Design the plate that fixes a belt-drive servo in a robot's upper arm and lets its belt be tensioned; two go in each arm, 2,000 a year. The servo has a 40 mm square face, a 30 mm spigot 2 mm long and two M4 screws from behind on a 46 mm circle, at 45° to its sides, and its pulley starts 6 mm in front of that face. The plate lies on a flat seat 66 mm wide with two M4 threads 27 mm either side of the motor's centre, and must slide 1 mm each way, square to the line of those threads, towards an identical unit whose centre is 44.1 mm off; the belt's working pull peaks at about 55 N.

Both plates may slide 1 mm towards each other, which leaves 44.1 − 2 = 42.1 mm for the width of each. The plate is 42 mm wide. Along the line of its fixing screws it is 64 mm long, inside the 66 mm seat, with 7 mm corners that clear the radius a cutter leaves there.

A flat part with holes suits laser cutting. Steel 4 mm thick stays 2 mm clear of the pulley and gives the servo's M4 screws nearly six turns of thread, so no nuts are needed where a hand couldn't reach them.

A 30.2 mm hole locates the servo's spigot. The two fixing holes are slots, 4.5 mm wide with 2 mm of travel, across the plate's length. The belt's 55 N is small against the clamp of two M4 screws, so friction holds the setting. Zinc plating keeps rust off.

The model, in build123d:

```python
"""Motor plate."""

import math
from collections import namedtuple
from build123d import *

DRAFT = 1.2  # on cast and moulded walls
LEAD_IN = 0.4
EDGE_BREAK = 0.4  # on edges that a hand meets
THROUGH = -2  # where a hole through a plate ends
PITCH = {2.5: 0.45, 3: 0.5, 4: 0.7, 5: 0.8, 6: 1, 12: 1}
CLEAR = {2.5: 2.9, 3: 3.4, 4: 4.5, 5: 5.5, 6: 6.6, 8: 9}


def polar(radius, angle, centre=(0, 0)):
    return centre[0] + radius * math.cos(math.radians(angle)), centre[1] + radius * math.sin(math.radians(angle))


class Bolts(namedtuple("Bolts", "count m circle start")):
    """A bolt circle."""

    def spots(self, centre=(0, 0)):
        return [polar(self.circle / 2, self.start + 360 * k / self.count, centre) for k in range(self.count)]


Servo = namedtuple("Servo", "watts frame corner stator brake encoder flange spigot shaft reach bolts")
SERVO_80 = Servo(80, 40, 53, 52, 26, 14, 5, 30, 8, 25, Bolts(2, 4, 46, 45))
CORD_DEPTH = {2: 0.25, 3: 0.38}
Gap = namedtuple("Gap", "radius depth mouth tip")
TOOTH_GAP = {2: Gap(0.58, 0.78, 1.55, 0.15), 3: Gap(0.9, 1.17, 2.4, 0.25)}  # 2GT and 3GT grooves, with rounded tips


def pulley_d(pitch, teeth):
    return round(pitch * teeth / math.pi - 2 * CORD_DEPTH[pitch], 2)


ORIGIN = (0, 0)
PLATE_T = 4
PLATE_EAR = 27
TENSION = 1
MOTOR_PLATE, MOTOR_PLATE_R = (SERVO_80.frame + 2, 2 * PLATE_EAR + 10), 7
AXES = dict(X=Vector(1, 0, 0), Y=Vector(0, 1, 0), Z=Vector(0, 0, 1))
SLOPE = math.tan(math.radians(DRAFT))


def level(axis, at):
    """The plane across an axis; its u and v are the other two axes in their order."""
    return dict(X=Plane.YZ.offset(at), Y=Plane.XZ.offset(-at), Z=Plane.XY.offset(at))[axis]


def sign(way):
    return 1 if way[0] == "+" else -1


def disc(radius, centre=ORIGIN):
    return [(*centre, radius)]


def grown(circles, by):
    return [(u, v, r + by) for u, v, r in circles]


def swung(circles, angle, centre):
    """An outline or a row of spots, turned about its origin and set down at centre."""
    return [(*polar(math.hypot(u, v), math.degrees(math.atan2(v, u)) + angle, centre), *rest) for u, v, *rest in circles]


def corners(circles):
    """For each circle of an outline: centre, radius, the angle at which the outline meets it, and the angle it turns through."""
    normals = []
    for (u0, v0, r0), (u1, v1, r1) in zip(circles, circles[1:] + circles[:1]):
        normals.append(math.degrees(math.atan2(v1 - v0, u1 - u0) - math.acos((r0 - r1) / math.hypot(u1 - u0, v1 - v0))))
    return [((u, v), r, a, (b - a) % 360 if r > 0 else -((a - b) % 360)) for (u, v, r), a, b in zip(circles, normals[-1:] + normals, normals)]


def outline(circles):
    if len(circles) == 1:
        return Face(Wire.make_circle(circles[0][2], Plane(origin=circles[0][:2])))
    arcs = [[polar(r, start + turn * t, centre) for t in (0, 0.5, 1)] for centre, r, start, turn in corners(circles)]
    edges = []
    for arc, following in zip(arcs, arcs[1:] + arcs[:1]):
        edges += [Edge.make_three_point_arc(*arc), Edge.make_line(arc[2], following[0])]
    return Face(Wire(edges))


def prism(axis, circles, start, end):
    return Solid.extrude(level(axis, start) * outline(circles), AXES[axis] * (end - start))


def drafted(axis, circles, start, end, parting=0, slope=SLOPE):
    """A prism that has its full outline at the parting and tapers away from it."""
    stations = sorted({start, end, min(max(parting, min(start, end)), max(start, end))})
    if len(circles) == 1:
        rim = [(circles[0][2] - slope * abs(h - parting), h) for h in stations]
        return turned(axis, [(0, stations[0]), *rim, (0, stations[-1])], circles[0][:2])
    return Solid.make_loft([(level(axis, h) * outline(grown(circles, -slope * abs(h - parting)))).outer_wire() for h in stations], ruled=True)


def turned(axis, profile, centre=ORIGIN):
    """A profile of (radius, height) revolved about a line along the axis."""
    points = [level(axis, h).from_local_coords((centre[0], centre[1] - r)) for r, h in profile]
    return Solid.revolve(Face(Wire.make_polygon(points)), 360, Axis(level(axis, 0).from_local_coords(centre), AXES[axis]))


def tube(bore, d, start, end, axis="Z", centre=ORIGIN):
    return turned(axis, [(bore / 2, start), (d / 2, start), (d / 2, end), (bore / 2, end)], centre)


Flat = namedtuple("Flat", "name way top floor u0 u1 v0 v1")
Pocket = namedtuple("Pocket", "name way top floor circles rim_only", defaults=(False,))
Bore = namedtuple("Bore", "name way top floor spots d cored mouth", defaults=(0, None))  # one with a mouth is a fit, with a lead-in there
Spigot = namedtuple("Spigot", "name way top floor spot d clear")
Groove = namedtuple("Groove", "name way top floor spot radius width start end")
Gland = namedtuple("Gland", "name way top floor spot d width")  # a ring groove in a face, d across its outer wall
BackFace = namedtuple("BackFace", "name way top floor spots d entry")  # cut by a disc cutter that comes from entry times each spot
Recess = namedtuple("Recess", "name way top floor spots d")  # a groove inside a bore
Break = namedtuple("Break", "name way top floor circles within")  # a chamfer round the face at top, or only within some outlines
Teeth = namedtuple("Teeth", "name way top floor pitch count")
Drill = namedtuple("Drill", "name way top floor spots d")
Ream = namedtuple("Ream", "name way top floor spots d")
Tap = namedtuple("Tap", "name way top floor spots d")


def toothed(pitch, count):
    """The outline of a timing pulley: a tip, a groove and a tip for each gap."""
    gap, rim = TOOTH_GAP[pitch], pulley_d(pitch, count) / 2
    lip = math.degrees(gap.mouth / 2 / (rim - gap.tip))
    form = [(*polar(rim - gap.tip, -lip), gap.tip), (rim - gap.depth + gap.radius, 0, -gap.radius), (*polar(rim - gap.tip, lip), gap.tip)]
    return [circle for k in range(count) for circle in swung(form, 360 * k / count, ORIGIN)]


def hole_depth(cut):
    """How far the drill's full diameter goes past the floor."""
    return {Drill: 0, Ream: 1, Tap: 2.5 * PITCH.get(cut.d, 0)}[type(cut)]


def drill_d(cut):
    return {Drill: cut.d, Ream: round(cut.d - 0.2, 1), Tap: cut.d - PITCH.get(cut.d, 0)}[type(cut)]


def removed(cut):
    """The solids that a machined feature takes away."""
    axis, out, top, floor = cut.way[1], sign(cut.way), cut.top, cut.floor
    if isinstance(cut, Flat):
        rim = Wire.make_polygon([(cut.u0, cut.v0), (cut.u1, cut.v0), (cut.u1, cut.v1), (cut.u0, cut.v1)])
        return [Solid.extrude(level(axis, floor) * Face(rim), AXES[axis] * (top - floor))]
    if isinstance(cut, Pocket):
        return [prism(axis, cut.circles, floor, top)]
    if isinstance(cut, Break):
        end = top + math.copysign(1, floor - top)
        rim = prism(axis, grown(cut.circles, 1), top, end) - drafted(axis, grown(cut.circles, 1 - EDGE_BREAK), top, end, end, 1)
        return [rim & prism(axis, stretch, top - 2, top + 2) for stretch in cut.within] or [rim]
    if isinstance(cut, Teeth):
        return [prism(axis, disc(pulley_d(cut.pitch, cut.count) / 2 + 1), floor, top) - prism(axis, toothed(cut.pitch, cut.count), floor, top)]
    if isinstance(cut, Groove):
        arc = [[polar(cut.radius + side * cut.width / 2, a, cut.spot) for a in (cut.start, (cut.start + cut.end) / 2, cut.end)] for side in (1, -1)]
        tips = [polar(cut.width / 2, a + turn, polar(cut.radius, a, cut.spot)) for a, turn in ((cut.start, -90), (cut.end, 90))]
        rim = Wire([Edge.make_three_point_arc(*p) for p in (arc[0], (arc[0][2], tips[1], arc[1][2]), arc[1][::-1], (arc[1][0], tips[0], arc[0][0]))])
        return [Solid.extrude(level(axis, floor) * Face(rim), AXES[axis] * (top - floor))]
    r = cut.d / 2
    if isinstance(cut, (BackFace, Recess)):
        return [prism(axis, disc(r, spot), floor, top) for spot in cut.spots]
    if isinstance(cut, Gland):
        return [tube(cut.d - 2 * cut.width, cut.d, floor, top, axis, cut.spot)]
    if isinstance(cut, Spigot):
        return [turned(axis, [(r, floor), (cut.clear / 2, floor), (cut.clear / 2, top), (r - LEAD_IN, top), (r, top - out * LEAD_IN)], cut.spot)]
    if isinstance(cut, Bore):
        profile = [(0, floor), (r, floor), (r, top), (0, top)]
        if cut.mouth is not None:
            profile = [(0, floor), (r, floor), (r, cut.mouth - out * LEAD_IN), (r + LEAD_IN, cut.mouth), (0, cut.mouth)]
    else:
        core, end = drill_d(cut) / 2, floor - out * hole_depth(cut)
        step = [(core, end), (core, floor)] if core < r else []
        profile = [(0, end - out * core * math.tan(math.radians(20))), *step, (r, floor), (r, top), (0, top)]
    return [turned(axis, profile, spot) for spot in cut.spots]


def machine(cuts):
    for cut in cuts:
        add(removed(cut), mode=Mode.SUBTRACT)


def pair(centre, du, dv):
    return [(centre[0] - du, centre[1] - dv), (centre[0] + du, centre[1] + dv)]


def motor_taps(servo, thickness):
    return [Tap("motor", "+Z", thickness, THROUGH, servo.bolts.spots(), servo.bolts.m)]


with BuildPart() as plate:
    with BuildSketch():
        RectangleRounded(*MOTOR_PLATE, MOTOR_PLATE_R)
        Circle(SERVO_80.spigot / 2 + 0.1, mode=Mode.SUBTRACT)
        with Locations(*pair(ORIGIN, 0, PLATE_EAR)):
            SlotCenterToCenter(2 * TENSION, CLEAR[4], mode=Mode.SUBTRACT)
    extrude(amount=PLATE_T)
    machine(motor_taps(SERVO_80, PLATE_T))

result = plate.part
```
